- Joins two upright optical arms over a conveyor and houses their wiring and a 120 x 54 mm board.
- Datum: on the underside, midway along and 42 mm behind the front face; x along, y to the back, z up. The arms' tops span x ±215 to ±307 and y −42 to 46.
- Each arm brings M6 threads at x ±244 and ±278, y −24 and 28; 6 mm dowels standing 6 mm proud at x ±231 and ±291, y 2; wires at x ±261, y 2; and an O-ring of 74 mm mean diameter.
- Two hangers above, their undersides at z 98, on 6 mm spacers: M6 at x ±212 and ±261, y ±22.
- Front cover, flat, 614 x 92: M3 at x 0, ±100, ±200, ±300, z 3.5 and 82. It carries the board, and the outside leads come in through it.
- Load: 200 N in all, or 62 N m at one end during height setting.
- Damp, dusty hall; sealed inside. Yearly need: 40.

Both arms take their alignment from this underside, so the bridge is one piece of 6061, milled from bar to 614 x 88 x 92 mm.

A pocket 594 x 64 mm, 80 mm deep, opens to the front for wiring. The floor is 10 mm, the back 8 mm and the roof 18 mm. The thick roof takes the hangers' M6 threads blind: drilled 15 mm deep, they leave 3 mm closed. Bending stress from 62 N m is only about 1 MPa, so threads and sealing set the walls.

The arms' screws must go in from above. Eight M12 x 1.5 threaded holes in the roof, in line with them, let screw and key through, and take sealing plugs afterwards.

Dowel holes are 0.04 mm over size so that the arms come off again. A groove 1.5 mm deep around the pocket takes the cover's 2 mm O-ring, inside the row of screws.

The part in CadQuery (millimetres):

```python
"""Bridge."""

import cadquery as cq

SIDES = (1, -1)  # signs of mirrored places
PITCH = {3: 0.5, 4: 0.7, 5: 0.8, 6: 1, 8: 1.25, 10: 1.5, 16: 2}
CLEAR = {3: 3.4, 4: 4.5, 5: 5.5, 6: 6.6, 8: 9, 10: 11}
DOWEL_FREE = 0.04
HANG_X = (212, 261)
HANG_Y = 22
GAP = 430
ARM = 92
HEAD_W = GAP + 2 * ARM
BRIDGE_H = 92
HEAD_FRONT, HEAD_BACK = -42, 46
HEAD_MID = (HEAD_FRONT + HEAD_BACK) / 2
WALL, BACK_WALL, BRIDGE_ROOF, POCKET_R = 10, 8, 18, 12
GROOVE = (2.8, 1.5)
SEAL_OUT = 2.6
COVER_EDGE = 3.5
BRIDGE_COVER_SCREWS = [(100 * k, z) for k in range(-3, 4) for z in (COVER_EDGE, BRIDGE_H - WALL)]
JOINT_SCREWS = [(ARM / 2 + dx, HEAD_MID + dy) for dx in (-17, 17) for dy in (-26, 26)]
JOINT_DOWELS = [(ARM / 2 + dx, HEAD_MID) for dx in (-30, 30)]
ACCESS = 12
PASSAGE_D = 22
LEAD_IN = 0.4

HEAD_D = HEAD_BACK - HEAD_FRONT
BRIDGE_ROOM = (HEAD_W - 2 * WALL, BRIDGE_H - WALL - BRIDGE_ROOF)
BRIDGE_ROOM_Z = WALL + BRIDGE_ROOM[1] / 2
BRIDGE_SEAL = (BRIDGE_ROOM[0] + 2 * SEAL_OUT, BRIDGE_ROOM[1] + 2 * SEAL_OUT, POCKET_R + SEAL_OUT)

FRONT = cq.Plane(origin=(0, HEAD_FRONT, 0), xDir=(1, 0, 0), normal=(0, -1, 0))
TOP = cq.Plane(origin=(0, 0, BRIDGE_H), xDir=(1, 0, 0), normal=(0, 0, 1))
# seen from below, x runs backwards and y stays
BOTTOM = cq.Plane(origin=(0, 0, 0), xDir=(-1, 0, 0), normal=(0, 0, -1))


def holes(body, plane, points, d, depth):
    return body.copyWorkplane(cq.Workplane(plane)).pushPoints(points).hole(d, depth)


def blind_threads(body, plane, points, d, depth):
    """The drilled hole runs two pitches past the thread."""
    body = holes(body, plane, points, d, depth)
    return holes(body, plane, points, round(d - PITCH[d], 1), depth + 2 * PITCH[d])


def pocket(w, h, r, depth):
    """A rounded block reaching into the bridge from its front."""
    return (
        cq.Workplane("XZ", origin=(0, HEAD_FRONT, BRIDGE_ROOM_Z))
        .rect(w, h)
        .extrude(-depth)
        .edges("|Y")
        .fillet(r)
    )


def groove(w, h, r):
    """An O-ring's groove, about a rounded rectangle."""
    grow, depth = GROOVE
    outer = pocket(w + grow, h + grow, r + grow / 2, depth)
    return outer.cut(pocket(w - grow, h - grow, r - grow / 2, depth))


def over_arms(points):
    return [(s * (GAP / 2 + x), y) for s in SIDES for x, y in points]


def make_bridge():
    body = (
        cq.Workplane("XY")
        .box(HEAD_W, HEAD_D, BRIDGE_H, centered=(True, True, False))
        .translate((0, HEAD_MID, 0))
        .cut(pocket(*BRIDGE_ROOM, POCKET_R, HEAD_D - BACK_WALL))
        .cut(groove(*BRIDGE_SEAL))
    )
    body = blind_threads(body, FRONT, BRIDGE_COVER_SCREWS, 3, 6.5)
    body = holes(body, BOTTOM, over_arms(JOINT_SCREWS), CLEAR[6], WALL)
    body = holes(body, TOP, over_arms(JOINT_SCREWS), ACCESS, BRIDGE_ROOF)
    dowel_d = 6 + DOWEL_FREE
    body = (
        body.copyWorkplane(cq.Workplane(BOTTOM))
        .pushPoints(over_arms(JOINT_DOWELS))
        .cskHole(dowel_d, dowel_d + 2 * LEAD_IN, 90, depth=7)
    )
    body = holes(body, BOTTOM, over_arms([(ARM / 2, HEAD_MID)]), PASSAGE_D, WALL)
    hangers = [(s * x, k * HANG_Y) for s in SIDES for k in SIDES for x in HANG_X]
    return blind_threads(body, TOP, hangers, 6, 13)


result = make_bridge()
```
